Please design the rib that closes the inboard end of a drone's detachable outer wing. One per wing, 120 a year.

Datum is the main spar's crossing, in the chord plane; aft and up are positive. The rib stands square to the spar.
- Main spar: 40 mm tube at (0, 3.5). Clocking tube: 12 mm at (110, 3.5). Both are glued in.
- Electrical plug: body 26 x 12 at (62, 3.5), glued in.
- Elevon hinge rod: 4 mm at (230, 0), crossing 3.5° off square, free to slide.
- Skins: glued on, to the supplied section, which runs from -122 to 310 and is 58 deep. A strip inside the leading edge reaches 7 below the chord plane.
- A latch block on the outboard face, centred 90 aft and right under the upper skin, is glued to both and presses on the rib with up to 400 N on 18 x 12 mm.

The panel's twist, about 20 N m, passes between the two tubes. The inside of the wing can get damp.

Plywood glues well to tube and skin and weighs little, so I laser-cut the rib from 3 mm sheet and varnish it. Wherever glue goes, the laser's char is sanded off and the wood is kept free of varnish, as glue holds poorly on either. The laser also gives the plug's window its square corners.

The twist makes 20 / 0.11 = 180 N at the clocking tube, or 5 MPa on a 12 mm hole in 3 mm wood. The latch block presses with 1.9 MPa. Both are light loads for plywood.

The tube holes are 0.2 mm over size for glue, and the plug's window 0.3. The hinge rod gets a 4.8 mm hole, so that it slides through at its slight angle. Two round-cornered windows, from -90 to -32 and from 130 to 200, take out weight and leave at least 7 mm of rim under the skins. The part between the two tubes stays solid except for the plug. The nose is cut off where the section is 9 mm deep under the chord plane, behind the strip.

CAD program (build123d, mm):

```python
"""Panel rib."""

import math
from functools import cache
from build123d import *

AXIS_Z = 440  # fuselage and pusher axis
WING_Z = 565  # chord plane
BOOM_X = 750
BOND = 0.15  # glue line
BODY = [(-750, 220, 0.36), (-600, 263, 0.215), (-400, 294, 0.1), (-200, 304, 0.008), (0, 298, -0.065), (200, 278, -0.13),
        (450, 237, -0.203), (700, 176, -0.288), (900, 110, -0.375), (1070, 38, -0.47)]
DOME_Y = BODY[0][0]
LE_Y, LE_SWEEP = -672, 29.5  # leading edge on the centre line
TE_Y, TE_SWEEP = -112, 26
THICKNESS, CAMBER, NOSE_DRAFT = 0.12, 0.3, 0.012  # cambered near the nose only, so that the elevons trim it with 5 deg
TIP_X = 2280
FAIRING_X, FAIRING_TOE = 241, 3.8  # the fairing's edge on the fuselage lies in an upright plane through this x at y = 0, toed in at the front
FAIRING_REACH = 380
SPAR_Y, SPAR_RISE = -532, 3.5  # the main spars meet here on the centre line, a little above the chord plane
REAR_SPAR_C = 110
SEAM_S = 1120
OUTER_SPAR, TORSION_TUBE = (40, 0.75), (12, 0.8)
ELEVON_CHORD = 80
HINGE_H, ELEVON_PITCH = 1300, 545  # inner face of the first hinge rib, and from one to the next


def sin(degrees):
    return math.sin(math.radians(degrees))


def cos(degrees):
    return math.cos(math.radians(degrees))


def tan(degrees):
    return math.tan(math.radians(degrees))


def steps(first, last, count):
    return [first + (last - first) * k / count for k in range(count + 1)]


def solve(miss, low, high):
    """Where miss changes its sign between low and high."""
    rising = miss(high) > miss(low)
    for _ in range(40):
        middle = (low + high) / 2
        low, high = (low, middle) if (miss(middle) > 0) == rising else (middle, high)
    return middle


SPAR = Plane((0, SPAR_Y, 0), (cos(LE_SWEEP), sin(LE_SWEEP), 0), (0, 0, 1))
HINGE = Plane((0, TE_Y - ELEVON_CHORD / cos(TE_SWEEP), 0), (cos(TE_SWEEP), sin(TE_SWEEP), 0), (0, 0, 1))
ROOT = Plane((FAIRING_X, 0, 0), (cos(FAIRING_TOE), -sin(FAIRING_TOE), 0), (0, 0, 1))


def world(frame, *point):
    return frame.origin + frame.x_dir * point[0] + frame.y_dir * point[1] + frame.z_dir * (point[2] if len(point) > 2 else 0)


def local(frame, point):
    arm = Vector(point) - frame.origin
    return Vector(arm.dot(frame.x_dir), arm.dot(frame.y_dir), arm.dot(frame.z_dir))


def meridian(y):
    """Radius and slope of the fuselage at a station."""
    k = max(0, min(len(BODY) - 2, sum(row[0] <= y for row in BODY) - 1))
    (y0, r0, m0), (y1, r1, m1) = BODY[k:k + 2]
    step, d = y1 - y0, y - y0
    a = (3 * (r1 - r0) / step - 2 * m0 - m1) / step
    b = (m0 + m1 - 2 * (r1 - r0) / step) / step ** 2
    return r0 + d * (m0 + d * (a + d * b)), m0 + d * (2 * a + 3 * d * b)


def radius(y, depth=0.0):
    """Radius of the surface that lies this deep under the outside."""
    r, slope = meridian(y)
    return r - depth * math.hypot(1, slope)


def foil(t, side):
    """The wing's section in chords, from the nose (t = 0) to the trailing edge (1), on the upper (1) or lower (-1) side."""
    along = t * (t + NOSE_DRAFT) / (1 + NOSE_DRAFT)
    half = 5 * THICKNESS * (0.2969 * t - 0.126 * t ** 2 - 0.3516 * t ** 4 + 0.2843 * t ** 6 - 0.1036 * t ** 8)
    return along, side * half * (1 + side * CAMBER * (1 - along) ** 2)


def plain_wing(out, t, side):
    """A point of the wing without its fairing, this far out from the fairing's plane: y in that plane, and z."""
    along, high = foil(t, side)
    y0, slope = LE_Y + along * (TE_Y - LE_Y), tan(LE_SWEEP) + along * (tan(TE_SWEEP) - tan(LE_SWEEP))
    x = (FAIRING_X + out / cos(FAIRING_TOE) + y0 * tan(FAIRING_TOE)) / (1 - slope * tan(FAIRING_TOE))
    chord = TE_Y - LE_Y + x * (tan(TE_SWEEP) - tan(LE_SWEEP))
    return (x - FAIRING_X) * sin(FAIRING_TOE) + (y0 + slope * x) * cos(FAIRING_TOE), high * chord


def shoulder(along):
    """Height over the chord plane at which the fairing's plane cuts the fuselage."""
    x, y = FAIRING_X + along * sin(FAIRING_TOE), along * cos(FAIRING_TOE)
    return math.sqrt(max(radius(y, -BOND) ** 2 - x * x, 0)) + AXIS_Z - WING_Z


FAIRING_ENDS = solve(shoulder, DOME_Y, -400), solve(shoulder, 0, 400)


def mould_line(out, t, side):
    """A point on the inside of the wing's skin, in the frame ROOT. Toward the fuselage the section swells into the fairing."""
    (y, z), (root_y, root_z) = plain_wing(out, t, side), plain_wing(0, t, side)
    edge = FAIRING_ENDS[0] + (FAIRING_ENDS[1] - FAIRING_ENDS[0]) * t * (t + 0.3) / 1.3
    near = max(0, 1 - out / FAIRING_REACH)
    return Vector(out, y + (edge - root_y) * near ** 5, z + (shoulder(edge) - root_z) * near ** 6 * (side > 0))


RIB_T = 3
HINGE_RIBS = [HINGE_H + k * ELEVON_PITCH for k in range(3)]


def skin_height(point, side):
    """Height of the skin's inside over a point in plan."""
    out, aft, _ = local(ROOT, point)
    return mould_line(out, solve(lambda t: mould_line(out, t, side).Y - aft, 0, 1), side).Z


def holes(d, *points):
    with Locations(*points):
        Circle(d / 2, mode=Mode.SUBTRACT)


def rib_plane(frame, station):
    """The middle plane of a rib: x aft, y up, z outboard."""
    return Plane(world(frame, station, 0), frame.y_dir, frame.x_dir)


RIBS = {"root": rib_plane(ROOT, 110), "middle": rib_plane(ROOT, 310), "boom": rib_plane(Plane.XY, BOOM_X),
        "seam": rib_plane(SPAR, SEAM_S - 1 - RIB_T / 2), "panel": rib_plane(SPAR, SEAM_S + 1 + RIB_T / 2), "torsion": rib_plane(HINGE, 1140),
        "inner servo": rib_plane(HINGE, HINGE_RIBS[0] + RIB_T / 2), "inner bay": rib_plane(HINGE, HINGE_RIBS[0] + ELEVON_PITCH / 2),
        "outer servo": rib_plane(HINGE, HINGE_RIBS[1] + RIB_T / 2), "outer bay": rib_plane(HINGE, HINGE_RIBS[1] + ELEVON_PITCH / 2),
        "hinge": rib_plane(HINGE, HINGE_RIBS[2] + RIB_T / 2), "tip": rib_plane(Plane.XY, TIP_X - RIB_T / 2)}
RIB_RIM, RIB_NOSE = 7, 9  # a rib ends behind the nose strip, where it is this deep under the chord plane
HINGE_ROD = 4
PLUG_C, PLUG_SIZE = 62, (26, 12)  # the servo leads' plug at the seam


def rib_room(plane, u, side, thickness=RIB_T):
    return min(side * skin_height(world(plane, u, 0, w), side) for w in (-thickness / 2, thickness / 2)) - BOND


def crossing(plane, c):
    """Where a line along the spars, this far aft of the main one, crosses a rib."""
    return (c - local(SPAR, plane.origin).Y) / plane.x_dir.dot(SPAR.y_dir)


def spar_hole(plane, c, d, thickness=RIB_T, height=SPAR_RISE):
    skew = math.degrees(math.acos(min(1, plane.z_dir.dot(SPAR.x_dir))))
    with Locations((crossing(plane, c), height)):
        if skew < 0.1:
            Circle(d / 2 + 0.1, mode=Mode.SUBTRACT)
        elif skew < 5:
            SlotOverall((d + 0.2) / cos(skew) + thickness * tan(skew), d + 0.2, mode=Mode.SUBTRACT)
        else:  # the tube's section in each of the rib's faces
            Rectangle(thickness * tan(skew), d + 0.2, mode=Mode.SUBTRACT)
            with GridLocations(thickness * tan(skew), 0, 2, 1):
                Ellipse((d / 2 + 0.1) / cos(skew), d / 2 + 0.1, mode=Mode.SUBTRACT)


def rib_web(name, spars, windows, first=None, last=None, thickness=RIB_T):
    """A rib's outline with its spar holes and its windows, which are given by their ends aft of the main spar."""
    plane, spar = RIBS[name], crossing(RIBS[name], 0)

    def room(u, side):
        return rib_room(plane, u, side, thickness)

    first = solve(lambda u: room(u, -1) - RIB_NOSE, spar - 400, spar) if first is None else first
    last = solve(lambda u: room(u, -1) - 2.5, spar, spar + 700) if last is None else last
    stations = [first + (last - first) * t * (t + 0.15) / 1.15 for t in steps(0, 1, 18)]
    with BuildSketch() as sketch:
        with BuildLine():
            top, bottom = (Spline([(u, side * room(u, side)) for u in stations]) for side in (1, -1))
            Line(top @ 0, bottom @ 0)
            Line(top @ 1, bottom @ 1)
        make_face()
        for c, size in spars:
            spar_hole(plane, c, size[0], thickness)
        for ends in windows:
            ends = [crossing(plane, c) for c in ends]
            above, below = (min(room(u, side) for u in ends) - RIB_RIM for side in (1, -1))
            with Locations((sum(ends) / 2, (above - below) / 2)):
                RectangleRounded(ends[1] - ends[0], above + below, min(above + below, ends[1] - ends[0]) * 0.35, mode=Mode.SUBTRACT)
    return sketch.sketch


PANEL_SPARS = [(0, OUTER_SPAR), (REAR_SPAR_C, TORSION_TUBE)]
ROD_AT_SEAM = (SEAM_S - local(SPAR, HINGE.origin).X) / cos(LE_SWEEP - TE_SWEEP)  # where the hinge line crosses the seam


def seam_rib(name, spars, rod=False):
    with BuildPart() as part:
        with BuildSketch():
            add(rib_web(name, spars, [(-90, -32), (130, 200)]))
            with Locations((PLUG_C, SPAR_RISE)):
                Rectangle(PLUG_SIZE[0] + 0.3, PLUG_SIZE[1] + 0.3, mode=Mode.SUBTRACT)
            if rod:
                holes(HINGE_ROD + 0.8, (local(SPAR, world(HINGE, ROD_AT_SEAM, 0)).Y, 0))
        extrude(amount=RIB_T / 2, both=True)
    return part.part


@cache
def make_panel_rib():
    return seam_rib("panel", PANEL_SPARS, rod=True)


result = make_panel_rib()
```
